Each finger of a gripper is held between two flat-sided supports, one above and one below. Design that support. The datum is the midpoint between its two pivots, which are 24.5 mm apart.

- First pivot: a flanged ball bearing, 7 mm outside. It is bonded into the upper supports and must slide in the lower ones.
- Second pivot: a 4.47 mm pin that must slide through. It is then bonded into the upper supports and stays free in the lower ones.
- The finger's root is fixed by two M3 screws, 18 mm apart, centred 11.3 mm ahead of the pivot line. It must also be possible to fix the finger 12 mm further out, with screws 6 mm apart.
- Loads: 66 N at each pivot and 70 N at each finger screw, or 190 N when the screws are 6 mm apart.
- Keep within 10 mm behind the pivot line and 19 mm ahead of it. Other parts move beyond.
- Left and right fingers are mirror images. One part number should serve all four places.
- 4,000 a year, in a dry, dusty hall.

One part number for both hands means a flat plate that works either way up. It is laser-cut from 1.9 mm stainless 304, and its reamed seats are countersunk on both faces.

The bearing seat is 7.02 mm, a slip fit that can be bonded or left to slide. The pin seat is 4.5 mm, which gives the pin 0.03 mm of play. A lobe of 7 mm radius surrounds each seat and leaves 3.5 mm of metal round the bearing.

Four 3.2 mm holes at 6 mm pitch serve both finger positions. The normal setting uses the outer two, and a shift by two holes moves the finger 12 mm. A 190 N screw load on 3 × 1.9 mm of hole wall is only 33 MPa.

The front edge is straight, 28 mm wide and 17 mm ahead of the pivots, 2 mm inside the limit. Hollow arcs join it to the lobes.

CAD program (CadQuery, mm):

```python
"""Cheek. One side of a finger holder: bearing seat for the first pivot, pin seat for the second, and the row of finger holes."""

import math
import cadquery as cq

EDGE = 0.3  # lead-ins and broken edges
SHEET = 1.9
HOLDER_PITCH = 24.5
CHEEK_R, CHEEK_FRONT, CHEEK_REACH = 7, 28, 17
CHEEK_BACK_R, CHEEK_SIDE_R, CHEEK_CORNER = 100, 35, 0.8
ROW_AT, ROW_PITCH, ROW_HOLES = 11.3, 6, 4  # moved out by two holes, each finger adds 12 to the opening
PIN_HOLE = 3.2
BEARING_D = 7
BEARING_SEAT = BEARING_D + 0.02  # a slip fit, to bond or to float; a press would take up the balls' play
PIN_SEAT = 4.5
ROW = [((k - (ROW_HOLES - 1) / 2) * ROW_PITCH, -ROW_AT) for k in range(ROW_HOLES)]


def is_seat_edge(edge):
    return round(2 * edge.radius(), 2) in (BEARING_SEAT, PIN_SEAT)


def crossing(p, r, q, s):
    """Where the circle r about p meets the circle s about q, left of the way from p to q."""
    way, far = (q - p).normalized(), (q - p).Length
    along = (far**2 + r**2 - s**2) / (2 * far)
    return p + way * along + cq.Vector(-way.y, way.x) * math.sqrt(r**2 - along**2)


lobe, corner = cq.Vector(HOLDER_PITCH / 2, 0), cq.Vector(CHEEK_FRONT / 2, -CHEEK_REACH)
back = lobe + (crossing(lobe * -1, CHEEK_R + CHEEK_BACK_R, lobe, CHEEK_R + CHEEK_BACK_R) - lobe).normalized() * CHEEK_R
side = lobe + (crossing(lobe, CHEEK_R + CHEEK_SIDE_R, corner, CHEEK_SIDE_R) - lobe).normalized() * CHEEK_R

cheek = (
    cq.Workplane("XY")
    .moveTo(corner.x, corner.y)
    .radiusArc((side.x, side.y), CHEEK_SIDE_R)
    .threePointArc((lobe.x + CHEEK_R, 0), (back.x, back.y))
    .radiusArc((-back.x, back.y), CHEEK_BACK_R)
    .threePointArc((-lobe.x - CHEEK_R, 0), (-side.x, side.y))
    .radiusArc((-corner.x, corner.y), CHEEK_SIDE_R)
    .close()
    .extrude(SHEET)
    .edges("|Z")
    .edges("<Y")
    .fillet(CHEEK_CORNER)
)
cheek = (
    cheek.faces(">Z")
    .workplane(origin=(0, 0, 0))
    .pushPoints([(-lobe.x, 0)])
    .hole(BEARING_SEAT)
    .faces(">Z")
    .workplane(origin=(0, 0, 0))
    .pushPoints([(lobe.x, 0)])
    .hole(PIN_SEAT)
)
cheek = cheek.edges("%CIRCLE").filter(is_seat_edge).chamfer(EDGE)
cheek = cheek.faces(">Z").workplane(origin=(0, 0, 0)).pushPoints(ROW).hole(PIN_HOLE)

result = cheek
```
